The nose of a pool-cleaning robot has a dark trim plate with a small window. A pale grey cover must close that window from the front.

- Window, from the middle of its lower edge: 42 mm wide below, 36 mm above, 15 mm high; corner radii 1 mm below and 4 mm above.
- The plate is 1.5 mm thick, slightly curved, and leans back by less than 10 degrees.
- The plate's own edge lies 7.4 mm below the window. Behind the plate, 30 mm is free.
- The cover is pushed in from the front by hand, before the plate goes on the robot, without glue or screws.
- It sees knocks against pool walls, chlorinated or salt water to 35 °C, and sun.
- One per robot, 30,000 a year.

A part that bumps into walls points to polycarbonate, which is tougher than acrylic. It must be a UV-stabilised grade, as plain polycarbonate yellows and turns brittle in the sun. Moulding gives the curved face and the fixings in one shot.

The face is a 1.5 mm plate that follows the trim's curve and laps 2.4 mm over the window all round. The lap hides the window's edge and stays clear of the trim's own edge. A low wall behind it, 0.15 mm smaller than the window on each side, centres the cover.

Two snap hooks, in the middle of the window's slanting ends, catch behind the trim by 0.5 mm. Each doubles back: a leg reaches 7 mm behind the trim, and from its foot a leaf 1 mm thick and 6 mm long returns to the catch. An oval bead and a short bar stand 0.5 mm proud of the face.

A plain hook, straight from the plate to its catch, would be too stiff to be pushed in by hand. At 1.7 mm thick and 2.5 mm long, giving way by 0.5 mm would strain it by 1.5 × 1.7 × 0.5 / 2.5² = 20%, and polycarbonate bears about 4%. The leaf is strained by 1.5 × 1 × 0.5 / 6² = 2.1%. It is 7 mm wide, so bending it takes 2400 × 7 × 1³ × 0.5 / (4 × 6³) = 10 N; with its slope of 0.15 and friction of about 0.4, both hooks go in with 2 × 10 × (0.15 + 0.4) = 11 N.

The hooks are at the slanting ends because slides can reach them there from below. A slide in the mould, which runs along each end behind the plate, forms the leaf and its catch, and the low wall stops beside the leaf and in the slide's path. On its way down the slide runs forward by 4.5 degrees: the plate leans too, and a slide that ran straight down would be caught by a leaf that follows the trim. Openings in front of the hooks would save the slides, but made wide enough for the leaf, they would leave holes in the window.

The model is in build123d.

```python
"""Lens: the cover of the trim's window, drawn in its place on the robot. x runs across, z up, and the front faces -y.
The middle of the window's lower edge is at x = 0, z = 104, where the trim's face is at y = -205.
BOW gives the outside of the robot's nose, which the trim lies on: half outlines (x, y) by height z."""

from functools import cache
from math import atan2, cos, radians, sin, tan
from build123d import *

DRAFT = 0.6  # degrees, on the hooks and the slides that form them
BARB = 0.5
LEG, LEAF, LEAF_SLOPE = 7, (6, 1), 0.15  # a hook's reach behind the trim; length and thickness of its leaf, and the leaf's slope outward
SLIDE_LEAN = 4.5  # degrees by which the slides run forward on their way down, as the plate leans
FAR = 600  # reach of a cutter that goes right through
SHELL_TOP = 242
BOW = {
    70: [(0, -205), (40, -204), (75, -200), (98, -195), (113, -191), (129, -185), (148, -174), (168, -153), (176, -112), (176, -65), (176, -15)],
    110: [(0, -203), (40, -202), (75, -197), (98, -192), (113, -188), (128, -183), (147, -172), (166, -152), (172, -112), (172, -65), (172, -15)],
    150: [(0, -196), (40, -194), (75, -189), (98, -184), (112, -182), (126, -179), (144, -168), (160, -148), (164, -111), (164, -65), (164, -15)],
    180: [(0, -186), (40, -184), (75, -178), (98, -172), (112, -173), (125, -174), (140, -162), (151, -141), (157, -108), (158, -65), (157, -15)],
    208: [(0, -172), (40, -170), (75, -164), (98, -158), (112, -163), (124, -168), (135, -156), (144, -135), (150, -106), (151, -65), (151, -15)],
    228: [(0, -155), (40, -153), (75, -148), (98, -144), (111, -154), (123, -163), (132, -152), (138, -131), (142, -105), (143, -65), (143, -15)],
    SHELL_TOP: [(0, -140), (40, -138), (75, -135), (98, -134), (110, -148), (122, -160), (130, -149), (134, -129), (136, -104), (136, -65), (136, -15)],
}
LENS = [(0, 104), (21, 104, 1), (18, 119, 4), (0, 119)]
TRIM, TRIM_LAP = 1.5, 2.4  # thickness of the trim and of the cover's plate, and the cover's lap over the window


def whole(half):
    """A closed outline from its right half; end points on the axis lie on straight edges."""
    right = [p for p in half if p[0]]
    return right + [(-p[0], *p[1:]) for p in reversed(right)]


def oblong(x0, x1, y0, y1, r=0):
    return [(x0, y0, r), (x1, y0, r), (x1, y1, r), (x0, y1, r)]


def contour(points, inset=0):
    """A polygon of (x, y, corner radius), moved inward by inset."""
    corners = [Vector(p[0], p[1]) for p in points]
    turn = 1 if sum(a.cross(b).Z for a, b in zip(corners, corners[1:] + corners[:1])) > 0 else -1
    pieces = []
    for k, (corner, point) in enumerate(zip(corners, points)):
        a, b = (corner - corners[k - 1]).normalized(), (corners[(k + 1) % len(corners)] - corner).normalized()
        bend = atan2(a.cross(b).Z, a.dot(b))
        corner += Vector(0, 0, turn).cross(a + b) * (inset / (1 + a.dot(b)))
        if len(point) > 2 and point[2]:
            r = max(point[2] - inset * turn * (1 if bend > 0 else -1), 0.3)
            reach = r * tan(abs(bend) / 2)
            pieces.append([corner - a * reach, corner + (b - a).normalized() * (r / cos(bend / 2) - r), corner + b * reach])
        else:
            pieces.append([corner])
    edges = []
    for k, (piece, following) in enumerate(zip(pieces, pieces[1:] + pieces[:1])):
        assert (following[0] - piece[-1]).dot(corners[(k + 1) % len(corners)] - corners[k]) > 0, f"no room for the radius at {points[k]}"
        if len(piece) == 3:
            edges.append(Edge.make_three_point_arc(*piece))
        edges.append(Edge.make_line(piece[-1], following[0]))
    return Wire(edges)


def prism(points, z0, z1, draft=0, inset=0, at=Plane.XY):
    """An outline raised from z0 to z1, narrowing by the draft angle on the way."""
    foot = at * Pos(0, 0, z0) * contour(points, inset)
    if not draft:
        return Solid.extrude(Face(foot), at.z_dir * (z1 - z0))
    return Solid.make_loft([foot, at * Pos(0, 0, z1) * contour(points, inset + abs(z1 - z0) * tan(radians(draft)))], ruled=True)


def lengthways(profile, y0=-FAR, y1=FAR, inset=0):
    """An (x, z) profile run along y."""
    return prism(profile, -y0, -y1, inset=inset, at=Plane.XZ)


def polar(r, angle):
    return r * cos(radians(angle)), r * sin(radians(angle))


def pair(solid):
    return [solid, solid.mirror(Plane.YZ)]


def cut(*solids):
    add(list(solids), mode=Mode.SUBTRACT)


def keep(solid):
    add(solid, mode=Mode.INTERSECT)


def common(first, *others):
    with BuildPart(mode=Mode.PRIVATE) as shared:
        add(first)
        for other in others:
            keep(other)
    return shared.part


def refined(values):
    """Adds a point on a smooth curve between each two."""
    v = [values[0] * 3 - values[1] * 3 + values[2], *values, values[-1] * 3 - values[-2] * 3 + values[-3]]
    return [p for a, b, c, d in zip(v, v[1:], v[2:], v[3:]) for p in (b, ((b + c) * 9 - a - d) / 16)] + [values[-1]]


def skin(grid, inset, axis, drop):
    """Lofts rows of points that lie in planes across axis; each row is closed by straight edges that reach drop further."""
    wires = []
    for i, row in enumerate(grid):
        points = []
        for j, point in enumerate(row):
            along = row[min(j + 1, len(row) - 1)] - row[max(j - 1, 0)]
            normal = along.cross(grid[min(i + 1, len(grid) - 1)][j] - grid[max(i - 1, 0)][j]).normalized()
            flat = normal - axis * normal.dot(axis)
            points.append(point - flat * (inset / flat.dot(flat)))
        feet = [points[-1], points[-1] + drop, points[0] + drop, points[0]]
        wires.append(Wire([Edge.make_spline(points, parameters=list(range(len(points)))), *(Edge.make_line(a, b) for a, b in zip(feet, feet[1:]))]))
    return Solid.make_loft(wires)


@cache
def bow(inset=0):
    rows = [refined([Vector(x * side, y, z) for side, half in ((-1, row[:0:-1]), (1, row)) for x, y in half]) for z, row in BOW.items()]
    return skin(list(zip(*(refined(column) for column in zip(*rows)))), inset, Vector(0, 0, 1), Vector(0, 10, 0))


def slide_plane(plane):
    """Lies across the slide's way at the hook's upper end, with x over the wall, y toward the flange and z down along the window's end."""
    return Plane(plane.origin + plane.y_dir * 3.5, plane.x_dir, plane.z_dir * tan(radians(SLIDE_LEAN)) - plane.y_dir)


def barb(plane, root):
    """A snap hook, from which the slide has yet to be cut. The plane lies on the back of the wall at the window's edge, with x over the wall and z toward the flange, root away."""
    profile = [(-4, root), (BARB + LEAF_SLOPE * root, root), (BARB - LEAF_SLOPE * LEG, -LEG, 1), (-3.9, -LEG)]
    return common(prism(profile, -2, 10, at=slide_plane(plane)), prism(oblong(-5, 2, -3.5, 3.5), root + 1, -LEG - 2, DRAFT, at=plane))


def slide(plane):
    """The steel between leg and leaf and in front of the catch, with its way out below."""
    long, thick = LEAF
    steel = [(-2.6, 4), (-2.6, -long, 0.4), (BARB - thick - LEAF_SLOPE * long, -long, 0.4), (BARB - thick, 0), (3, 0), (3, 4)]
    return prism(steel, -0.5, 20, -DRAFT, at=slide_plane(plane))


def catch_planes(spots, back, at):
    """A plane for each (u, v, direction) on a window's edge, just behind the curved wall."""
    planes = []
    for u, v, angle in spots:
        out = at.from_local_coords(polar(1, angle)) - at.origin
        corners = [at.from_local_coords((u, v)) + out * a + at.z_dir.cross(out) * b for a in (0, BARB) for b in (-3.5, 3.5)]
        depth = min(max(p.dot(at.z_dir) for p, _ in back.find_intersection_points(Axis(c, at.z_dir))) for c in corners)
        planes.append(Plane(at.from_local_coords((u, v, depth - 0.1)), out, at.z_dir))
    return planes


def lifted(body, at, height):
    return body.translate(at.z_dir * height)


def flange(outline, body, at, reach, lap=0):
    """A thin plate that lies on the body's surface."""
    with BuildPart(mode=Mode.PRIVATE) as plate:
        add(common(prism(outline, *reach, inset=-lap, at=at), lifted(body, at, TRIM + 0.05)))
        cut(lifted(body, at, 0.05))
    return plate.part


def snap_in(plane, root):
    """Adds a hook at each end, and clears the slides' way through hooks and low wall."""
    add(pair(barb(plane, root)))
    cut(*pair(slide(plane)))


@cache
def lens_catch():
    """In the middle of the window's right end."""
    (x0, z0, _), (x1, z1, _) = LENS[1:3]
    end = (x0 + x1) / 2, (z0 + z1) / 2, atan2(x0 - x1, z1 - z0) / radians(1)
    return catch_planes([end], lifted(bow(), Plane.XZ, 0.05), Plane.XZ)[0]


def spigot(outline, body, at, reach, depth):
    """A low wall that locates a plate in its window."""
    with BuildPart(mode=Mode.PRIVATE) as wall:
        add(common(prism(outline, *reach, inset=0.15, at=at), lifted(body, at, TRIM / 2)))
        cut(prism(outline, *reach, inset=1.7, at=at), lifted(body, at, -depth))
    return wall.part


def lens_seat():
    return lifted(bow(), Plane.XZ, TRIM + 0.05)


with BuildPart() as lens:
    # The plate comes after the hooks, as the slides run behind it and mustn't cut it
    add(spigot(whole(LENS), lens_seat(), Plane.XZ, (170, 220), 1.5))
    snap_in(lens_catch(), TRIM + 0.9)
    add(flange(whole(LENS), lens_seat(), Plane.XZ, (170, 220), TRIM_LAP))
    # An oval bead and a pip on its face
    face = lifted(lens_seat(), Plane.XZ, 0.5)
    oval = oblong(-13, 13, LENS[0][1] + 6, LENS[-1][1] - 1, 3.9)
    add(flange(oval, face, Plane.XZ, (170, 220)).cut(lengthways(oval, inset=1)))
    add(flange(oblong(-4, 4, LENS[0][1] + 2, LENS[0][1] + 4.4, 1), face, Plane.XZ, (170, 220)))

result = lens.part
```
